A small adjuster tightens a toothed belt by lifting the sliding bracket that carries gearhead and motor. Sizes count from its fixing point, an M5 thread in an aluminium plate.

- Round the thread is a pocket, 25 mm across and 4 mm deep, with 8 mm of thread below its floor.
- The bracket's straight lower edge, 4 mm thick, lies in the same layer. It must be pushed from 8.5 to 11.5 mm above the fixing point.
- The belt is set to 100 N in each strand. With about 20 N of weight, the adjuster lifts 220 N.
- The strands pass on either side, 42 mm apart. A fitter sets the adjuster between them with a cranked ring spanner, then locks it.
- 40 a year, indoors.

A disc turning about an offset hole gives the fine, steady lift that belt setting needs. With 1.5 mm of offset, half a turn moves the edge by the full 3 mm. The disc is 20 mm across, so its top stands 8.5 to 11.5 mm from the hole. It sweeps a radius of 11.5 mm and clears the 12.5 mm pocket wall. It is 4 mm thick, like the edge it pushes.

Turning it takes at most 220 N x 1.5 mm = 0.33 N m before friction. A 13 mm hexagon, 5 mm high and centred on the hole, stands above the plate for the spanner. An M5 screw through the 5.3 mm hole then clamps the cam at any angle.

The edge presses on a narrow line, so I use C45 steel, blackened. Hexagon, disc and hole are milled in one set-up, which keeps the offset true.

The model, in build123d:

```python
"""Belt eccentric. Half a turn about its screw moves the bracket by its full 3 mm.

The screw runs along Z, and z = 0 is the pocket's floor. The bracket's edge lies towards +Y; the disc is drawn at half its lift.
"""

import math
from build123d import *

LOW = (Align.CENTER, Align.CENTER, Align.MIN)
TENSION = 3
BRACKET_T = 4
ECCENTRIC_D = 20
ECCENTRIC_FLATS = 13
ECCENTRIC_H = 9
ECCENTRIC_HOLE = 5.3


def polar(radius, angle):
    return radius * math.cos(math.radians(angle)), radius * math.sin(math.radians(angle))


def hexagon(flats, z0, z1):
    corners = [(*polar(flats / math.sqrt(3), a), z0) for a in range(0, 360, 60)]
    return Solid.extrude(Face(Wire.make_polygon(corners)), (0, 0, z1 - z0))


with BuildPart() as eccentric:
    with Locations((TENSION / 2, 0)):
        Cylinder(ECCENTRIC_D / 2, BRACKET_T, align=LOW)
    add(hexagon(ECCENTRIC_FLATS, BRACKET_T, ECCENTRIC_H))
    Hole(ECCENTRIC_HOLE / 2)

result = eccentric.part
```
